This is the back wall of a small space probe. It closes a frame of three plates and takes up to 1,250 N sideways in its own plane at launch qualification. Mass matters.

Measure from the middle of its lower edge; x across, heights upward.
- The frame's edges lie 8 mm behind the body's outer plane, at heights 0 to 10, 235 to 245 and 276.5 to 286.5. They have M3 threads at height 5 (x = 0, ±44), 240 (x = 0, ±60) and 281.5 (x = ±11).
- From x = ±67 outward, 3 mm sheet walls overlap it, flush with the outer plane. Their folds begin at x = ±80.9. They have 4 mm screw holes at x = ±72, every 40 mm from height 23 to 263.
- A thin foil blanket hangs outside and must not snag.

Three a year, for vacuum.

The neighbours leave exactly 8 mm between frame and outer plane. A solid plate of that thickness would weigh about 1 kg, so I mill fifteen bays from the inside, 40 x 40 mm. They leave a 2.5 mm skin and 4 mm ribs, and save about 0.35 kg. In shear the skin sees 1,250/(161 x 2.5) = 3 MPa. The bays run from height 12 to 228, so the metal stays solid where the frame's edges bear.

Beyond x = ±66 the outside is cut back by 3 mm for the sheet walls. The 5 mm left there takes their M3 threads. The panel ends at ±80.5, just short of the folds.

Frame screws have button heads 1.65 mm high in 2 mm deep seats, so they do not stand out under the blanket. At three a year, 6061-T6 plate milled from two sides needs no tooling. It is left bare.

The part in FreeCAD (millimetres):

```python
"""Rear panel, drawn lying on its ribs: y is the height above its lower edge plus 34, and z = 8 is the outside."""

import FreeCAD as App
import Part
from FreeCAD import Vector

CLEAR = {2: 2.4, 2.5: 2.9, 3: 3.4, 4: 4.5, 5: 5.5}
BUTTON_SEAT = 6.5  # counterbore for an M3 button head
PLATE_T = 8
RING_H = 9
SPLIT_Z = PLATE_T + RING_H
DECK_Z = SPLIT_Z + RING_H
SENSOR_Z = 154
DECK_T = 8
RIM_H = 10
POCKET_R = 6
FLOOR_Z = DECK_Z + DECK_T
SHEET_T = 3
TAB_END = 67
PANEL_T, PANEL_HALF, PANEL_SKIN, PANEL_SEAT = 8, 80.5, 2.5, 2
BAY, BAY_PITCH, BAY_ROWS = 40, 44, 5
WALL_TOP = 320.5
BENCH_Z = 269
BENCH_T = 10
LOW_ROW, BENCH_ROW, TOP_ROW = FLOOR_Z + RIM_H / 2, BENCH_Z + BENCH_T / 2, WALL_TOP - RIM_H / 2
PANEL_SCREWS = {LOW_ROW: (-44, 0, 44), BENCH_ROW: (-60, 0, 60), TOP_ROW: (-11, 11)}
SEAM_X, SEAM_ROWS = 72, [57 + 40 * k for k in range(7)]
DOWN = (0, 0, -1)


def pockets(places, depth, radius=POCKET_R):
    solids = []
    for (x, y), (width, height) in places:
        box = Part.makeBox(width, height, depth, Vector(x - width / 2, y - height / 2, 0))
        upright = [e for e in box.Edges if e.BoundBox.ZLength > depth / 2]
        solids.append(box.makeFillet(radius, upright))
    return solids


def flat(points, z, along=DOWN):
    """Holes (mouth, direction) that start at one height."""
    return [((x, y, z), along) for x, y in points]


def drill(shape, holes, d, depth):
    return shape.cut([Part.makeCylinder(d / 2, depth, Vector(*at), Vector(*along)) for at, along in holes])


PANEL_BAYS = [((BAY_PITCH * i, SENSOR_Z + BAY_PITCH * (j - BAY_ROWS // 2)), (BAY, BAY)) for i in (-1, 0, 1) for j in range(BAY_ROWS)]
PANEL_HOLES = [(x, z) for z, row in PANEL_SCREWS.items() for x in row]
SEAM_HOLES = [(x, z) for x in (-SEAM_X, SEAM_X) for z in SEAM_ROWS]
REBATE_X = TAB_END - 1

wall = Part.makeBox(2 * PANEL_HALF, WALL_TOP - FLOOR_Z, PANEL_T, Vector(-PANEL_HALF, FLOOR_Z, 0))
wall = wall.cut([
    Part.makeBox(PANEL_HALF, 2 * WALL_TOP, SHEET_T, Vector(x, -WALL_TOP / 2, PANEL_T - SHEET_T))
    for x in (-REBATE_X - PANEL_HALF, REBATE_X)
])
wall = wall.cut(pockets(PANEL_BAYS, PANEL_T - PANEL_SKIN))
wall = drill(wall, flat(SEAM_HOLES, PANEL_T), 3, PANEL_T)
wall = drill(wall, flat(PANEL_HOLES, PANEL_T), CLEAR[3], PANEL_T)
wall = drill(wall, flat(PANEL_HOLES, PANEL_T), BUTTON_SEAT, PANEL_SEAT)

result = wall.removeSplitter()
Part.show(result)
```
